An amplifier chassis of about 11 kg slides into its cabinet from behind and is then drawn up 2 mm by screws from above. On each side wall, something must carry it in, stop it within 1 mm of its place, and catch it if the screws' seats give way. The chassis ends 22 mm from the wall. Its front face comes to rest 158 mm behind the cabinet's front edge, and its lower edge is bent to a 4 mm outside radius. A batten blocks the wall from 222 mm back. The heavier end puts about 70 N on its support, or 210 N in a jolt. The walls are 18 mm pine; 300 pieces a year.

This piece is a shelf and a stop in one. It is a pine batten 38 mm wide, so 16 mm of it reaches under the chassis, and 110 mm long by 30 mm high.

A 9 mm step is routed into the top. Its floor is the shelf, 64 mm long, and its end face is the stop. The chassis's bent edge takes up the first 4 mm of that face, which leaves 5 mm of flat metal to meet it.

Two screws pass through the full width into the wall, 50 mm apart and halfway up the 21 mm that remains under the step. Their 4.5 mm holes are countersunk on both faces, so either face can go against the wall and one piece serves both sides. The batten is sawn, stepped on the router and drilled in a jig.

CAD program (CadQuery, mm):

```python
"""Runner. Its step stops the chassis in line with the screws from above; it is countersunk on both faces, and fits left or right.

The origin is the middle of the uncut batten, 166 mm behind the cabinet's front edge; y runs to the rear and z up.
"""

import cadquery as cq

DEPTH = 250
CLOTH = 1
PLY = 12
BORDER_H = 6
BAFFLE_Y = 2 * PLY + BORDER_H + 3 * CLOTH
CLEAT = 20
WIDE_CLEAT = 38
REAR_PLY = 6
CLEAT_YS = (BAFFLE_Y + 2 * CLOTH + CLEAT / 2, DEPTH - REAR_PLY - 2 * CLOTH - CLEAT / 2)
M4_CLEAR = 4.5
SINK_D = 8
CHASSIS_D = 85
CHASSIS_Y = DEPTH - REAR_PLY - CLOTH - CHASSIS_D
RUNNER_L = 110
RUNNER_H = 30
RUNNER_STEP = 9
RUNNER_SCREWS = (-25, 25)
RUNNER_Y = CLEAT_YS[1] - (CLEAT + RUNNER_L) / 2 - 1
RUNNER_STOP = CHASSIS_Y - 1 - RUNNER_Y

step = cq.Workplane("XY").box(WIDE_CLEAT, RUNNER_L, 2 * RUNNER_STEP).translate(
    (0, RUNNER_STOP + RUNNER_L / 2, RUNNER_H / 2)
)

runner = (
    cq.Workplane("XY")
    .box(WIDE_CLEAT, RUNNER_L, RUNNER_H)
    .cut(step)
    .copyWorkplane(cq.Workplane("YZ", origin=(WIDE_CLEAT / 2, 0, 0)))
    .pushPoints([(y, -RUNNER_STEP / 2) for y in RUNNER_SCREWS])
    .cskHole(M4_CLEAR, SINK_D, 90)
    .copyWorkplane(cq.Workplane("ZY", origin=(-WIDE_CLEAT / 2, 0, 0)))
    .pushPoints([(-RUNNER_STEP / 2, y) for y in RUNNER_SCREWS])
    .cskHole(M4_CLEAR, SINK_D, 90)
)

result = runner
```
